Design the permanent pivot that carries a swinging latch on a sawhorse's front leg. From the leg's outer face, the datum, outward come a 5 mm spacer, a wave washer that needs a 0.9 mm gap to give steady friction, and the latch, a 2.5 mm strip with an 8.3 mm hole. The leg itself is a thin-walled, closed square tube 25 mm wide with 8.3 mm holes through its outer and inner walls; a riveting tool can reach its inner side, and it must not be crushed. The latch pulls with up to 650 N parallel to the datum. It is joined at the bench before the leg is built in; 120,000 a year, used outdoors.

The friction must stay as set, so the joint closes on a solid shoulder and not on the tube or the latch. The shoulder is 25 + 5 + 0.9 + 2.5 = 33.4 mm long and ends level with the leg's inner face.

The latch pulls 7.15 mm out from the leg: 650 × 7.15 = 4650 Nmm. An 8 mm shoulder sees 92 MPa; a 6 mm one would see 219 MPa.

A 6 mm tail passes through a standard M6 washer, 1.6 mm thick, which seats on the shoulder's end. The tail is hollow, so it rolls over with little force, to 9.6 mm across and 1.5 mm high. The washer is wider than the leg's hole and keeps the rivet in.

The head is 12 mm across, 2.5 mm high and rounded, since it sits on the outside where hands pass. The rivet is cold headed in C10C and zinc plated.

The model, in FreeCAD:

```python
"""Latch rivet."""

import FreeCAD as App
import Part
from FreeCAD import Vector

TUBE = 25
AXLE = 8
STRIP_T = 2.5
SPACER = 5
WASHER = 1.6
WAVE_GAP = 0.9
ROUND_HEAD = (12, 2.5)
LATCH_RIVET = (AXLE, TUBE + SPACER + WAVE_GAP + STRIP_T), (6, WASHER)
CLINCH_D, CLINCH_H, TAIL_BORE = 1.6, 0.25, 0.6  # of a semi-tubular tail, in its diameters


def headed(*steps, head=ROUND_HEAD):
    """A round head on z = 0 and, under it, a shank in steps of diameter and length."""
    piece = Part.makeCylinder(head[0] / 2, head[1])
    top = max(piece.Faces, key=lambda f: f.CenterOfMass.z)
    piece = piece.makeFillet(head[1] / 2, top.Edges)
    z = 0
    for d, length in steps:
        z -= length
        piece = piece.fuse(Part.makeCylinder(d / 2, length, Vector(0, 0, z)))
    return piece


def make_rivet(*steps, head=ROUND_HEAD):
    """A rivet as set: its hollow tail is rolled over."""
    d = steps[-1][0]
    steps = (*steps, (CLINCH_D * d, CLINCH_H * d))
    rivet = headed(*steps, head=head)
    end = min(rivet.Faces, key=lambda f: f.CenterOfMass.z)
    rivet = rivet.makeFillet(CLINCH_H * d / 2, end.Edges)
    z = -sum(length for _, length in steps)
    return rivet.cut(Part.makeCylinder(TAIL_BORE * d / 2, CLINCH_H * d, Vector(0, 0, z)))


result = make_rivet(*LATCH_RIVET)
Part.show(result)
```
